Please design the mount that joins the upper end of a suspension strut to a rover's frame. The rover has four struts and we build one rover, so make four.

Behind the mount is a welded frame flange with four M5 threads on a 56 mm circle, at 45° to the horizontal, and a 24 mm hole in its middle. In front, on the same centre, stands a steel sleeve with a foot 20 mm across. An M8 screw runs through the sleeve and reaches 9.4 mm beyond the foot. The strut's eye turns on the sleeve, with its middle plane 21 mm from the foot.

On two of the struts a spring seat 38 mm across and 4 mm thick begins 12 mm from the eye's axis. The spring that presses on it is just as wide, and passes right over one of the M5 screws.

A wheel strike at the end of travel pulls the eye sideways with up to 4.4 kN. Sand and dust are everywhere.

The spring decides the screws. Its edge is 21 − 19 = 2 mm above the mount's face, and an M5 button head is 2.75 mm high. So the four holes are countersunk and the heads lie flush.

The mount is a cross of plate, laser-cut, with an arm 17 mm wide to each screw and 8 mm blends between the arms. Metal between the arms would carry nothing to a screw.

The sleeve's M8 screw threads into the middle. A pull of 4.4 kN at 21 mm tilts the sleeve with 92 N·m. Over the foot's 10 mm radius that asks about 9.2 kN of the thread. I make the plate 8 mm thick, one full screw diameter of thread, and choose 7075-T6 for the strength of that thread. The screw's tip comes out 1.4 mm behind, in the flange's open hole.

CAD program (OpenSCAD, mm):

```openscad
// Strut cross.

$fn = 96;

CLEAR = 5.5;
COUNTERSINK = 11.25;
FLANGE = 8;
MOUNT_CIRCLE = 56;
eps = 0.01;

module bolt_circle(count, diameter, start = 0) {
    for (k = [0 : count - 1])
        rotate([0, 0, start + 360 * k / count])
            translate([diameter / 2, 0, 0])
                children();
}

// A through hole, going down from z = 0.
module hole(diameter, depth) {
    translate([0, 0, -depth - eps])
        cylinder(d = diameter, h = depth + 2 * eps);
}

module countersunk_hole(depth) {
    hole(CLEAR, depth);
    translate([0, 0, -COUNTERSINK / 2])
        cylinder(r1 = 0, r2 = COUNTERSINK / 2 + eps, h = COUNTERSINK / 2 + eps);
}

module slot(length, width) {
    hull()
        for (x = [-length / 2, length / 2])
            translate([x, 0])
                circle(d = width);
}

// Four round-ended arms along X and Y.
module cross_outline(reach, width, blend) {
    offset(r = -blend)
        offset(delta = blend)
            union() {
                slot(2 * reach, width);
                rotate(90) slot(2 * reach, width);
            }
}

difference() {
    linear_extrude(height = FLANGE)
        rotate(45)
            cross_outline(MOUNT_CIRCLE / 2 + 1, 17, 8);

    translate([0, 0, FLANGE]) {
        bolt_circle(4, MOUNT_CIRCLE, 45)
            countersunk_hole(FLANGE);
        hole(8, FLANGE);
    }
}
```
